Ink dries in a print head's nozzles within hours unless the parked head is sealed. This part seals it, and lets a pump draw ink through the nozzles. Datum: the flat plate on which the part sits, z up.

- The head's face is a flat square, 38 mm wide, that stops 4.4 mm above the plate. It may stand askew or high by a few tenths.
- Seal inside that square, and touch nothing in its middle 30 mm.
- The mechanism can press with 10 N at most.
- The plate is 2.5 mm thick, with a 5.9 mm hole under the head's centre. The part must hold there without screws or glue, and come off for cleaning.
- A suction tube, 3 mm outside, is connected below the plate.
- Water-based ink, 10 to 35 °C. One in each of 3,000 machines a year.

With only 10 N to seal a line over 130 mm long, the rim has to bend, not be squashed. So I use a thin flared lip in EPDM, which stays soft and is not harmed by water-based ink.

The base is 30 mm square and 2 mm thick, and its lower half is stainless steel. From it the lip leans outward at 40° to a height of 5 mm, 0.6 more than the gap to the head. Its wall is about 0.9 mm thick. As the head settles, the lip folds outward, which takes up a head that stands slightly askew. That the force stays under 10 N is to be tested on first mouldings.

At its edge the lip is 35 mm square outside and 32.6 inside, so it lands on the flat face and leaves the middle free.

A 6 mm stem below, 4 mm long, is squeezed into the 5.9 mm hole. That holds the cap at rest, but not against the pump: 0.1 mm of squeeze in soft rubber grips with about 2 N, and a suction of only 10 kPa on the 32.6 mm square lifts the cap with 11 N, toward the nozzles. So the stem ends in a collar under the plate, 7.5 mm across and 1.5 mm high, which the tube locks once it is pushed up the bore. The collar's lower half tapers, to lead it through the hole. A base all of rubber would bow up round the stem, so its lower half is a 1 mm stainless sheet, 30 mm square like the base and with the same 3 mm corners, with a 6 mm hole through which the stem passes. The sheet is laid in the mould, which holds it by its edges, and a primer bonds the rubber to it. The model shows rubber and steel as one solid, as they leave the mould. For cleaning, the tube is drawn out first, and the collar squeezes back through the 5.9 mm hole. At 30 kPa the lift would be 32 N: that the collar holds at the pump's full suction, and that the stem stretches by less than the 2.4 mm between the cap's floor and the head, is to be tested on first mouldings. The stem's 2.8 mm bore leads to the tube. The flare widens toward its edge inside and out, so the mould parts at that edge and the flare is no undercut. The collar is one, but soft rubber strips out of it once the bore's pin is drawn.

CAD program (FreeCAD, mm):

```python
"""Head cap. A thin flared lip, which bends under a few newtons."""

import math
import FreeCAD as App
import Part
from FreeCAD import Vector


def sketch(w, r, z):
    """A centred square outline, w across, with corners rounded to r."""
    h = w / 2
    c = h - r
    m = c + r * math.sqrt(0.5)
    return Part.Wire([
        Part.LineSegment(Vector(-c, -h, z), Vector(c, -h, z)).toShape(),
        Part.Arc(Vector(c, -h, z), Vector(m, -m, z), Vector(h, -c, z)).toShape(),
        Part.LineSegment(Vector(h, -c, z), Vector(h, c, z)).toShape(),
        Part.Arc(Vector(h, c, z), Vector(m, m, z), Vector(c, h, z)).toShape(),
        Part.LineSegment(Vector(c, h, z), Vector(-c, h, z)).toShape(),
        Part.Arc(Vector(-c, h, z), Vector(-m, m, z), Vector(-h, c, z)).toShape(),
        Part.LineSegment(Vector(-h, c, z), Vector(-h, -c, z)).toShape(),
        Part.Arc(Vector(-h, -c, z), Vector(-m, -m, z), Vector(-c, -h, z)).toShape(),
    ])


def pad(w, r, start, end, draft=0):
    """An extrusion from start to end, which narrows toward its end by the draft."""
    if draft:
        by = abs(end - start) * math.tan(math.radians(draft))
        return Part.makeLoft([sketch(w, r, start), sketch(w - 2 * by, r - by, end)], True, True)
    return Part.Face(sketch(w, r, start)).extrude(Vector(0, 0, end - start))


def post(d, start, end, draft=0):
    """Round boss or hole, d across at its start."""
    length = abs(end - start)
    base, way = Vector(0, 0, start), Vector(0, 0, math.copysign(1, end - start))
    if draft:
        return Part.makeCone(d / 2, d / 2 - length * math.tan(math.radians(draft)), length, base, way)
    return Part.makeCylinder(d / 2, length, base, way)


CAP_H = 5
SEAT_T = 2.5  # the plate on which the cap sits

cap = pad(30, 3, 0, 2)  # the lower 1 mm is a stainless sheet with a 6 mm hole, bonded in the mould, so that the base cannot bow up
cap = cap.fuse(pad(30, 3, 2, CAP_H, draft=-40))
cap = cap.cut(pad(27.6, 1.8, 2, CAP_H, draft=-40))
cap = cap.multiFuse([
    post(6, 0, -4),
    post(7.5, -SEAT_T, -3.25),  # the collar holds the cap down against the pump
    post(7.5, -3.25, -4, draft=40),  # and its taper leads it through the hole
]).removeSplitter()
cap = cap.cut(post(2.8, -4, 2))

result = cap.removeSplitter()
Part.show(result)
```
